Cables run through the middle of a robot's roll joint, where gears turn in grease. A tube has to part the two.

Positions along the axis, from the front face of the output sleeve:
- Sleeve: 54 mm bore from 2 to 64, with a counterbore 57.5 mm across and 2 deep in front. The tube turns with it.
- Reducer and gear: smallest bore 55.1 mm, from 64 to 161. Its input spins at 3,750 rpm.
- A fixed lip seal, 52 × 68 × 8, from 184 to 192. It is pushed on last, over the tube's end. The tube turns in it at up to 75 rpm.
- A rubber bush starts at 196.
- Inside pass a 32 mm conduit and, beside it, leads up to 6.5 mm thick.

The only torque is the seal's drag. Yearly need: 400.

The passage is squeezed from both sides. A 48 mm bore leaves (48 − 32) / 2 = 8 mm beside the conduit, enough for a 6.5 mm lead. Outside, 52.5 mm clears the spinning 55.1 mm bore by 1.3 mm. The wall between is 2.25 mm, turned from C45 tube.

One end must hold everything, because only a soft seal touches the other. The seat is 40 mm long and 0.04 mm over the sleeve's bore, for a press fit. A 57 mm collar, 2 mm thick, stops in the counterbore and fixes the depth.

At the far end a land 15 mm long runs under the seal's lip. It is induction hardened and ground, since the lip would soon wear a groove in soft steel. Behind it the tube tapers to 49.5 mm over 4 mm, about 17° a side, which lifts the lip on without cutting it. The tube ends 1 mm before the bush.

CAD program (build123d, mm):

```python
"""Guard tube of J4, the roll joint. It is turned about z; the front face of the sleeve, 0 in the brief, lies at z = -266."""

import math
from build123d import *

SLIP = 0.03


def turned(profile, where=Plane.XY, mode=Mode.ADD):
    """Revolves a profile of (diameter, level) or (diameter, level, chamfer) corners."""
    return revolve(Face(Wire.make_polygon([where.from_local_coords((d / 2, 0, z)) for d, z in contour(profile)])), Axis(where.origin, where.z_dir), mode=mode)


def contour(profile):
    corners = []
    for before, (d, z, *edge), after in zip(profile[-1:] + profile[:-1], profile, profile[1:] + profile[:1]):
        for other in (before, after) if edge else ():
            share = edge[0] / math.hypot((other[0] - d) / 2, other[1] - z)
            corners.append((d + (other[0] - d) * share, z + (other[1] - z) * share))
        corners += [] if edge else [(d, z)]
    return corners


CASE_REAR = -70
SLEEVE_FRONT = -266
J4_TUBE_SEAL = (52, 68, 8)
J4_TUBE_BORE, J4_SLEEVE_BORE, J4_TUBE_PRESS, J4_COLLAR_D = 48, 54, 0.04, 57
J4_TUBE_SEAT, J4_TUBE_LAND = (SLEEVE_FRONT + 2, -224), (-90, -75)
J4_TUBE = [(J4_TUBE_BORE, SLEEVE_FRONT, 1), (J4_COLLAR_D, SLEEVE_FRONT, 0.3), (J4_COLLAR_D, J4_TUBE_SEAT[0]), *[(J4_SLEEVE_BORE + J4_TUBE_PRESS, x) for x in J4_TUBE_SEAT],
           (J4_TUBE_SEAL[0] + 0.5, J4_TUBE_SEAT[1] + 3), (J4_TUBE_SEAL[0] + 0.5, J4_TUBE_LAND[0] - 1), *[(J4_TUBE_SEAL[0] - SLIP, x) for x in J4_TUBE_LAND],
           (J4_TUBE_SEAL[0] - 2.5, CASE_REAR - 1), (J4_TUBE_BORE, CASE_REAR - 1, 0.3)]

with BuildPart() as tube:
    turned(J4_TUBE)

result = tube.part
```
